The stay that holds a chest's lid turns on a rivet inside the right-hand wall. This bracket carries that rivet.

Take the rivet's axis, where it meets the wall, as datum. The wall is 15 mm MDF with two pilots, 2.5 mm across and 12.5 deep, 14 mm below the datum and 16 mm to either side, for 3.5 x 14 countersunk screws. The rivet's shoulder, 6 mm across, must seat 13 mm off the wall, which keeps the stay's hub from rubbing on the board. Its 4 mm tail passes through 4 mm of metal and is then peened to a head 6 mm across and 2 high, which must not touch the wall. The stay's arm is 13 mm wide at its eye and swings in a plane 15.2 mm off the wall.

Worst load: 460 N in that plane, up and back at 52 degrees to the horizontal. Dry indoor use, 20,000 a year.

The load acts 15.2 mm off the wall, so it tries to tip the bracket off its screws. Its upward part, 460 x sin 52 = 362 N, gives 5.5 N·m. The plate runs on 8 mm above the rivet and so bears on the wall 22 mm above the screws, which holds their share of this to about 125 N each. With a plate that ended 8 mm above them it would be almost three times that. The sideways part adds to one screw, so the grip in the board needs a test.

A zinc die-casting gives plate, post and rib in one piece. The plate is 46 mm long and 3 thick, with countersunk seats. The post is 13 mm across at the top, as wide as the arm's eye, and hollow from behind. That keeps its wall near 2 mm and leaves 4 mm of metal under the rivet, with the peened head inside the hollow. A sloping rib, 5 mm wide, ties the post to the plate. Draft is at least 2 degrees.

CAD program (CadQuery, mm):

```python
"""Wall bracket. The origin lies on the wall midway between the screws, 14 mm below the rivet's axis; y points up and z off the wall."""

from math import radians, tan
import cadquery as cq

DRAFT = 2
PITCH = 32  # the cabinet maker's 32 mm hole system
SCREW_D = 3.5
SCREW_HOLE = 3.8
EYE_D = 13
BRACKET_L = 46
BRACKET_W = 16
BRACKET_T = 3
LUG_T = 4
POST_RISE = 14
POST_H = 13  # keeps the hub screw's end off the wall while the eyes rock on their rivets
LUG_HOLE = 4.2
BRACKET_HOLES = [(x * PITCH / 2, 0) for x in (-1, 1)]

drilled = True

# sloping rib under the post
above_rib = (
    cq.Workplane(cq.Plane((0, -5, BRACKET_T), xDir=(1, 0, 0), normal=(0, -1, 2.4)))
    .rect(60, 60)
    .extrude(20)
)
rib = (
    cq.Workplane("XY")
    .center(0, POST_RISE / 3)
    .rect(LUG_T + 1, POST_RISE + 6)
    .extrude(POST_H - 1, taper=DRAFT)
    .cut(above_rib)
)

r = BRACKET_W / 2
end = BRACKET_L / 2 - r
plate = (
    cq.Workplane("XY")
    .moveTo(-end, -r)
    .lineTo(end, -r)
    .tangentArcPoint((end, r), relative=False)
    .lineTo(r + 5, r)
    .tangentArcPoint((r, r + 5), relative=False)
    .lineTo(r, POST_RISE)
    .tangentArcPoint((-r, POST_RISE), relative=False)
    .lineTo(-r, r + 5)
    .tangentArcPoint((-r - 5, r), relative=False)
    .lineTo(-end, r)
    .tangentArcPoint((-end, -r), relative=False)
    .close()
    .extrude(BRACKET_T, taper=DRAFT)
)

post = cq.Solid.makeCone(
    EYE_D / 2 + POST_H * tan(radians(DRAFT)), EYE_D / 2, POST_H, pnt=cq.Vector(0, POST_RISE, 0)
)
pocket = cq.Solid.makeCone(
    EYE_D / 2 - 1.5, EYE_D / 2 - 2, POST_H - LUG_T, pnt=cq.Vector(0, POST_RISE, 0)
)

bracket = (
    plate.union(rib)
    .union(cq.Workplane(obj=post))
    .faces("|Z").faces(">Z[1]").edges()
    .fillet(0.4)
    .cut(cq.Workplane(obj=pocket))
    .edges(cq.selectors.NearestToPointSelector((0, POST_RISE, POST_H - LUG_T)))
    .fillet(0.8)
)

if drilled:
    bracket = (
        bracket.copyWorkplane(cq.Workplane("XY", origin=(0, 0, POST_H)))
        .pushPoints([(0, POST_RISE)])
        .hole(LUG_HOLE)
    )
else:
    # cored lead for the drill
    lead = cq.Solid.makeCone(
        LUG_HOLE / 2 - 0.5,
        LUG_HOLE / 2 - 0.3,
        LUG_T - 1,
        pnt=cq.Vector(0, POST_RISE, POST_H - LUG_T + 1),
    )
    bracket = bracket.cut(cq.Workplane(obj=lead))

result = (
    bracket.copyWorkplane(cq.Workplane("XY", origin=(0, 0, BRACKET_T)))
    .pushPoints(BRACKET_HOLES)
    .cskHole(SCREW_HOLE, 2 * SCREW_D, 90)
)
```
